This plate joins a 3 m gantry column to a concrete floor. Dimensions are from the column's axis, in mm.

- The column is a box of 8 mm steel, 300 (x) by 480 (y) outside, welded on top.
- Four ribs, 10 thick, stand on the 300-apart side walls at y ±130 and reach out to x ±220.
- Six M20 bonded anchors: x ±210, y 0 and ±330. They are set by template, to about 2 mm.
- Four M20 levelling screws: x ±210, y ±250. They carry the column until grout is poured beneath.
- Worst load: 13 kN down, and 61 kN m that tips the column along x when the machine hits its buffers.
- Floor space: 600 × 850.
- Indoors, in coolant mist. 120 a year.

The tipping moment sets the thickness. Over the 420 mm between anchor rows, 61 kN m pulls with 145 kN, or 48 kN an anchor. The corner anchors bend the plate most: they stand 60 mm outside the column in x and 90 mm in y. The plate bends there along a 45° line past the column's corner, 354 mm long and 106 mm from the anchor. At 25 mm thick that gives 48,400 × 106 / 36,800 = 139 MPa, about 60% of the yield of S235.

The 25 mm also gives the levelling screws 1.25 diameters of thread, so they need no welded nuts. Anchor holes are 24 mm, which absorbs the template's error.

The outline is 520 × 760 mm, 50 mm beyond the outer anchor centres, with 40 mm corner radii. A 220 × 360 mm window inside the column removes 15 kg and leaves a ledge all round for the walls.

The plate is laser-cut with its holes, then tapped. It is painted with the welded column.

The part in CadQuery (millimetres):

```python
"""Foot plate."""

import cadquery as cq

CLEARANCE = {3: 3.4, 4: 4.5, 5: 5.5, 6: 6.6, 8: 9, 10: 11, 12: 13.5, 16: 17.5, 20: 24}
FOOT = (520, 760, 25)
FOOT_CORNER = 40
FOOT_WINDOW = (220, 360)
ANCHOR_PITCH = (420, 330)
LEVELLER_PITCH = (420, 500)

l, w, t = FOOT

window = cq.Sketch().rect(*FOOT_WINDOW).vertices().fillet(min(t, 20))

plate = (
    cq.Workplane("XY")
    .box(l, w, t, centered=(True, True, False))
    .edges("|Z")
    .fillet(FOOT_CORNER)
    .cut(cq.Workplane("XY").placeSketch(window).extrude(t))
)

# anchors
plate = plate.faces(">Z").workplane(origin=(0, 0, t)).rarray(*ANCHOR_PITCH, 2, 3).hole(CLEARANCE[20])

# levellers
plate = plate.faces(">Z").workplane(origin=(0, 0, t)).rarray(*LEVELLER_PITCH, 2, 2).hole(20)

result = plate
```
